Please design the rear half of a vane actuator's housing. Depths run rearward from the joint face.

- Chamber: 34 mm bore, end wall at 15.5, corner radius 2 to suit the vane's lips.
- Bearing 16 x 5, rear face at 24.5. In front of it a pressed ring, 16.03 diameter, with a 17.8 x 1 collar flush with the end wall.
- An 8 mm shaft passes out behind.
- Front half: spigot 48.36 diameter, 1.3 high up to the joint face; three M4 threads on a 43 circle at 90, 210 and 330 degrees.
- A 5 mm dowel, 12.2 from the axis at 90 degrees, reaches at most 4.5 past the end wall.
- Rear cover: 50 mm outside, 20 mm bore, three tabs 8.6 wide and 5 deep with M3 screws on the same circle at 30, 150 and 270. It sits flat at 21, over the M4 heads.

Air reaches 15 bar at proof, and the bearing takes up to 380 N at 10 bar. We build 5,000 a year.

Everything that must run true is round and opens at the joint face, so I turn the part from 6061-T6 bar and cut bore, bearing seat and joint face in one chucking. Notches and holes are milled afterwards, then it is anodised. A 10 µm coat closes the bearing seat by about 10 µm, over half of its 18 µm tolerance, so I turn the seat that much larger.

The joint face seals from the bore outward, with a thin film of anaerobic flange sealant, since the bare faces would let air past; about 2 mm remains between the bore's lead-in and the 4.5 mm screw holes. Outside them a 0.8 mm rim centres on the spigot with 0.04 mm play and stops 0.1 mm short of its shoulder, so only the flat face seats.

Six notches, 9.6 wide and 5 deep, do two jobs: three sink the 4 mm high M4 heads below the rear face, three take the cover's tabs. A boss of 19.7 mm, 4.5 high, gives the bearing seat its depth and centres the cover. The dowel hole is blind and stops 1 mm short of the rear face, so it cannot leak.

The model, in CadQuery:

```python
"""Rear body. z runs rearward from the actuator's mounting face, so the joint face lies at z = 26.5."""

import math
import cadquery as cq

M4_CLEAR = 4.5
M3 = 3
M3_CORE = 2.5
M3_MOUTH = 3.4
LEAD_IN = 0.3
BODY_D, BODY_L = 50, 47.5
SHAFT_HOLE_D = 8.8
SPLIT = 26.5  # the joint face, in the middle of the chamber
SPIGOT_D = 48.4
SPIGOT_L = 1.3
SEAM_GAP = 0.1
BORE_D, CHAMBER_L, CORNER_R = 34, 31, 2
MOUTH_ANGLE = 15  # leads the seals into each half of the bore; a ridge on each seal fills the two lead-ins
MOUTH_L = LEAD_IN / math.tan(math.radians(MOUTH_ANGLE))
SEAT_D, SEAT_L = 15.99, 9  # 16 M7; the bearing lies between the seat's floor and the back-up ring
RELIEF_D, RELIEF_L = 13, 0.2  # clears the inner ring
COLLAR_D, COLLAR_L = 17.8, 1  # the ring's collar lands on a flat ledge, which alone sets it flush with the end wall within 0.06
PIN_D = 5
PIN_Y = 12.2
PIN_HOLE_D = 5.03
PIN_HOLE_REAR = 4.5
BOLT_CIRCLE = 43
SCREW_ANGLES = (90, 210, 330)
TAB_ANGLES = (30, 150, 270)
NOTCH_W, NOTCH_L = 9.6, 5
NOTCH_Z = BODY_L - NOTCH_L
COVER_THREAD = 7
BOSS_D, BOSS_L = 19.7, 4.5  # centres the main cover


def polar(r, angle):
    return r * math.cos(math.radians(angle)), r * math.sin(math.radians(angle))


def chamber_profile():
    """(r, z) of half the chamber and its bearing seat, from the joint face inward."""
    wall = SPLIT + CHAMBER_L / 2
    ledge, floor = wall + COLLAR_L, wall + SEAT_L
    return [(BORE_D / 2 + LEAD_IN, SPLIT), (BORE_D / 2, SPLIT + MOUTH_L), (BORE_D / 2, wall), (COLLAR_D / 2, wall), (COLLAR_D / 2, ledge),
            (SEAT_D / 2 + LEAD_IN, ledge), (SEAT_D / 2, ledge + LEAD_IN), (SEAT_D / 2, floor),
            (RELIEF_D / 2, floor), (RELIEF_D / 2, floor + RELIEF_L), (SHAFT_HOLE_D / 2, floor + RELIEF_L)]


def rear_body_rim():
    """(r, z) from the inner edge of the rim down to the joint face."""
    r, face, edge = SPIGOT_D / 2, SPLIT - SPIGOT_L + SEAM_GAP, LEAD_IN / 2
    return [(r + edge, face), (r, face + edge), (r, SPLIT)]


def rear_body_outside():
    """(r, z) from the outer edge of the rim round to the end of the boss."""
    face, end = SPLIT - SPIGOT_L + SEAM_GAP, BODY_L + BOSS_L
    r, edge = BODY_D / 2, LEAD_IN / 2
    return [(r - edge, face), (r, face + edge), (r, BODY_L - edge), (r - edge, BODY_L), (BOSS_D / 2, BODY_L), (BOSS_D / 2, end - LEAD_IN), (BOSS_D / 2 - LEAD_IN, end)]


wall = SPLIT + CHAMBER_L / 2
section = [*rear_body_rim(), *chamber_profile(), (SHAFT_HOLE_D / 2, BODY_L + BOSS_L), *rear_body_outside()[::-1]]

body = (
    cq.Workplane("XZ")
    .polyline(section)
    .close()
    .revolve(360, (0, 0, 0), (0, 1, 0))
    .edges("%CIRCLE")
    .filter(lambda e: abs(e.radius() - BORE_D / 2) < 1e-3 and abs(e.Center().z - wall) < 1e-3)
    .fillet(CORNER_R)
)

# Round-bottomed notches that open outward from the bolt circle, each with its hole
body = (
    body.copyWorkplane(cq.Workplane("XY", origin=(0, 0, NOTCH_Z)))
    .polarArray(BOLT_CIRCLE / 2 + BODY_D / 4, TAB_ANGLES[0], 360, len(SCREW_ANGLES + TAB_ANGLES))
    .slot2D(BODY_D / 2 + NOTCH_W, NOTCH_W)
    .cutBlind(NOTCH_L)
    .pushPoints([polar(BOLT_CIRCLE / 2, a) for a in SCREW_ANGLES])
    .cskHole(M4_CLEAR, M4_CLEAR + LEAD_IN, 90)
    .pushPoints([polar(BOLT_CIRCLE / 2, a) for a in TAB_ANGLES])
    .cskHole(M3, M3_MOUTH, 90, COVER_THREAD)
    .pushPoints([polar(BOLT_CIRCLE / 2, a) for a in TAB_ANGLES])
    .hole(M3_CORE)
)

# The pin hole runs rearward from the chamber's end wall
pin_plane = cq.Plane(origin=(0, PIN_Y, wall), xDir=(1, 0, 0), normal=(0, 0, -1))
result = (
    body.copyWorkplane(cq.Workplane(pin_plane))
    .pushPoints([(0, 0)])
    .cskHole(PIN_HOLE_D, PIN_D + 2 * LEAD_IN, 90, PIN_HOLE_REAR)
)
```
